The second gear of a servo's reduction turns in two greased brass bushes, 2.015 mm in bore and 2.5 mm long below, 3.015 mm and 3.2 mm above, with 8.15 mm between their facing ends. This part joins a steel wheel (4.5 mm bore, 3.7 mm hub, 30 HRC), pressed on next to the lower bush, to a hardened wheel of 45 teeth, module 0.5, profile shift -0.4 and 3.5 mm face at 14 mm centre distance, which ends 0.35 mm below the upper bush; the ratio is 45:11. It passes 0.72 N m at stall, loads the upper bush with 180 N, and turns at up to 640 rpm; the volume is 20,000 a year.

Eleven teeth at module 0.5 have a root circle of only 4.65 mm. A bore for a 3 mm shaft would leave about 0.8 mm under teeth that carry 0.72 / 0.00275 = 260 N before friction, so I cut the teeth on the shaft itself.

From below come a 1.99 mm journal, a knurled spigot of 4.54 mm for the wheel, teeth 4.1 mm wide and a 2.99 mm journal. Each journal has 0.025 mm of play. The spigot is 3.8 mm long, 0.1 mm more than the hub, so its hard end takes the thrust. Spigot and teeth fill 7.9 mm, which leaves 0.25 mm of end float.

The upper journal bends most: 180 N x 1.85 mm / 2.6 mm³ = 128 MPa. Tooth contact is what asks for case-hardened 16MnCr5. It is turned, knurled and hobbed, then both journals are ground in one holding so that they run true to each other.

The model, in FreeCAD:

```python
"""Second pinion."""

import math

import FreeCAD as App
import Part
from FreeCAD import Vector

LEAD_IN = 0.3  # chamfer at the journals' ends


class Teeth:
    def __init__(self, module, count, shift, backlash):
        self.module = module
        self.count = count
        self.shift = shift
        self.backlash = backlash

    @property
    def tip_d(self):
        return self.module * (self.count + 2 + 2 * self.shift)

    @property
    def root_d(self):
        return self.module * (self.count - 2.5 + 2 * self.shift)


PINION_2 = Teeth(module=0.5, count=11, shift=0.4, backlash=0.01)
PRESSURE_ANGLE, TOOTH_CHAMFER = 20, 0.15
CENTRE_PIN_D = 3
PIVOT_D, PIVOT_L = 2, 2.5  # the second pinion is cut on its shaft: this is its lower journal, and CENTRE_PIN_D is the nominal size of the upper
SLIP = 0.015
RUNNING = 0.025
BUSH_L = 3.2
KNURL_PRESS = 0.04
SMALL_SPIGOT = 4.5
SPIGOT_PROUD = 0.1  # the hard spigot is the thrust face
WHEEL_2_H = 8.9
BELL_H = 5.2
PINION_2_W = 4.1
SPIGOT_2_L = WHEEL_2_H - BELL_H + SPIGOT_PROUD
PINION_2_Z = PIVOT_L + SPIGOT_2_L  # where its teeth begin


def turned(profile):
    """The solid of a half section, given as (diameter, z) corners."""
    points = [Vector(d / 2, 0, z) for d, z in profile]
    face = Part.Face(Part.makePolygon(points + points[:1]))
    return face.revolve(Vector(0, 0, 0), Vector(0, 0, 1), 360)


def tooth_gaps(teeth):
    """The involute gaps of a spur gear that has a tooth on +x."""
    pressure = math.radians(PRESSURE_ANGLE)
    pitch_r, root_r, out_r = teeth.module * teeth.count / 2, teeth.root_d / 2, teeth.tip_d / 2 + 0.02
    base_r = pitch_r * math.cos(pressure)
    thickness = teeth.module * (math.pi / 2 + 2 * teeth.shift * math.tan(pressure)) - teeth.backlash

    def flank(r, side):
        roll = math.acos(min(base_r / r, 1))
        half_tooth = thickness / 2 / pitch_r + math.tan(pressure) - pressure - math.tan(roll) + roll
        angle = side * (math.pi / teeth.count - half_tooth)
        return Vector(r * math.cos(angle), r * math.sin(angle), 0)

    radii = [root_r + (out_r - root_r) * k / 6 for k in range(7)]
    flanks = []
    for side in (-1, 1):
        curve = Part.BSplineCurve()
        curve.interpolate([flank(r, side) for r in radii])
        flanks.append(curve.toShape())
    peak = Vector(out_r + teeth.module, 0, 0)
    gap = Part.Face(Part.Wire([
        flanks[0],
        Part.LineSegment(flank(out_r, -1), peak).toShape(),
        Part.LineSegment(peak, flank(out_r, 1)).toShape(),
        flanks[1],
        Part.LineSegment(flank(root_r, 1), flank(root_r, -1)).toShape(),
    ]))
    return [gap.rotated(Vector(0, 0, 0), Vector(0, 0, 1), (k + 0.5) * 360 / teeth.count) for k in range(teeth.count)]


def spur_gear(profile, teeth, z0, z1):
    """A turned blank with teeth from z0 to z1."""
    # the blank's seam lies in a gap, so that it splits no tooth
    blank = turned(profile).rotated(Vector(0, 0, 0), Vector(0, 0, 1), 180 / teeth.count)
    gaps = [gap.translated(Vector(0, 0, z0)).extrude(Vector(0, 0, z1 - z0)) for gap in tooth_gaps(teeth)]
    return blank.cut(gaps)


def rim(teeth, z0, z1):
    """The chamfered outside of a toothed rim, from below upward."""
    d, c = teeth.tip_d, TOOTH_CHAMFER
    return [(d - 2 * c, z0), (d, z0 + c), (d, z1 - c), (d - 2 * c, z1)]


def pinion_outside(teeth, width, spigot, z0, z1):
    """Teeth above; from z0 to z1 a knurled spigot, whose hard crests bite into the wheel's soft hub."""
    d = spigot + KNURL_PRESS
    return [(d - 2 * TOOTH_CHAMFER, z0), (d, z0 + TOOTH_CHAMFER), (d, z1), *rim(teeth, z1, z1 + width)]


def second_pinion_outside():
    """Lower journal, spigot, teeth and upper journal, from below upward."""
    lower, upper = (d + SLIP - RUNNING for d in (PIVOT_D, CENTRE_PIN_D))
    face = PINION_2_Z + PINION_2_W
    top = face + BUSH_L
    body = pinion_outside(PINION_2, PINION_2_W, SMALL_SPIGOT, PIVOT_L, PINION_2_Z)
    return [(lower - 2 * LEAD_IN, 0), (lower, LEAD_IN), (lower, PIVOT_L), *body, (upper, face), (upper, top - LEAD_IN), (upper - 2 * LEAD_IN, top)]


outside = second_pinion_outside()

result = spur_gear([(0, 0), *outside, (0, outside[-1][1])], PINION_2, PINION_2_Z, PINION_2_Z + PINION_2_W)
Part.show(result)
```
